- Fixed core of an outrunner motor that drives a propeller directly: it holds the bearings and the stator.
- Datum: mounting face, z up along the shaft.
- Below: a 3 mm plate with a 16 mm centring hole and four M3 x 8 screws from beneath, on a 25 mm circle.
- Bearings: two 686, 6 x 13 x 5 mm. The lower one goes in from below, the upper one from above.
- Stator: 17 mm bore, core from z = 8 to 20, coils down to z = 6.2.
- The turning bell's underside is at z = 22.6.
- Loads: 27 N of thrust, which pulls the shaft upward against the lower bearing; 0.65 N m on the stator; up to 5,700 rpm.
- Cooling air passes through, with some damp and dust.
- Needed: 360 a year.

Bearings, stator and centring hole must share one axis, so this is a turned part, in 7075-T6.

The flange is 34 mm across and 5 mm thick. That gives the M3 screws 5 mm of thread and stays 1.2 mm below the coils. A pilot of 1.5 mm centres it in the plate.

Each bearing sits in a 12.99 mm seat, a light press. The lower seat starts inside the pilot and the upper one ends at z = 22, so the bearings stand 18.5 mm apart between centres, the most this height allows. Between them an 11.5 mm bore leaves a shoulder for each outer ring. Thrust pulls the lower bearing up against its shoulder, so solid metal carries it.

The tube is 16.96 mm across for the stator's bond, and a 20 mm step at z = 8 sets its height. Peak torque puts only 76 N round that bond, 0.12 MPa over 640 mm².

The model, in FreeCAD:

```python
"""Motor base."""

import math
import FreeCAD as App
import Part
from FreeCAD import Vector

EDGE, LEAD = 0.3, 0.5  # broken edge, lead-in
BOND = 0.04  # play of the stator's bond, and of the pilot in its hole
SEAT_FIT = 0.01  # a bearing's seat is this much under size, M7
BEARING_D = 13
BEARING_W = 5
BEARING_SHOULDER = 11.5
BEARING_SEAT = BEARING_D - SEAT_FIT
BASE_D, BASE_T, BASE_PILOT_D, BASE_PILOT_H, BASE_STEP_D, BASE_TUBE_D, BASE_H = 34, 5, 16, 1.5, 20, 17, 22
MOTOR_BOLTS = 25  # four M3 on the standard 25 mm circle
STATOR_Z = 8


def sin(a):
    return math.sin(math.radians(a))


def cos(a):
    return math.cos(math.radians(a))


def polar(r, a):
    return r * cos(a), r * sin(a)


def half_section(*corners):
    """A section to revolve about Z. A corner is (r, z) or (r, z, chamfer)."""
    points = [Vector(c[0], 0, c[1]) for c in corners]
    outline = []
    for i, (r, z, *finish) in enumerate(corners):
        corner = points[i]
        if finish:
            for neighbour in (points[i - 1], points[(i + 1) % len(points)]):
                outline.append(corner + (neighbour - corner).normalize() * finish[0])
        else:
            outline.append(corner)
    return Part.Face(Part.makePolygon(outline + [outline[0]]))


MOTOR_SCREWS = [polar(MOTOR_BOLTS / 2, 45 + 90 * k) for k in range(4)]

seat, shoulder, pilot, stem = BEARING_SEAT / 2, BEARING_SHOULDER / 2, (BASE_PILOT_D - BOND) / 2, (BASE_TUBE_D - BOND) / 2
low, high = BEARING_W - BASE_PILOT_H, BASE_H - BEARING_W
section = half_section((seat, -BASE_PILOT_H, EDGE), (pilot, -BASE_PILOT_H, EDGE), (pilot, 0), (BASE_D / 2, 0, EDGE), (BASE_D / 2, BASE_T, LEAD), (BASE_STEP_D / 2, BASE_T), (BASE_STEP_D / 2, STATOR_Z), (stem, STATOR_Z),
                       (stem, BASE_H, LEAD), (seat, BASE_H, EDGE), (seat, high), (shoulder, high), (shoulder, low), (seat, low))
part = section.revolve(Vector(0, 0, 0), Vector(0, 0, 1), 360)
part = part.cut([Part.makeCylinder(3 / 2, BASE_T + 2, Vector(x, y, -1)) for x, y in MOTOR_SCREWS])

result = part
Part.show(result)
```
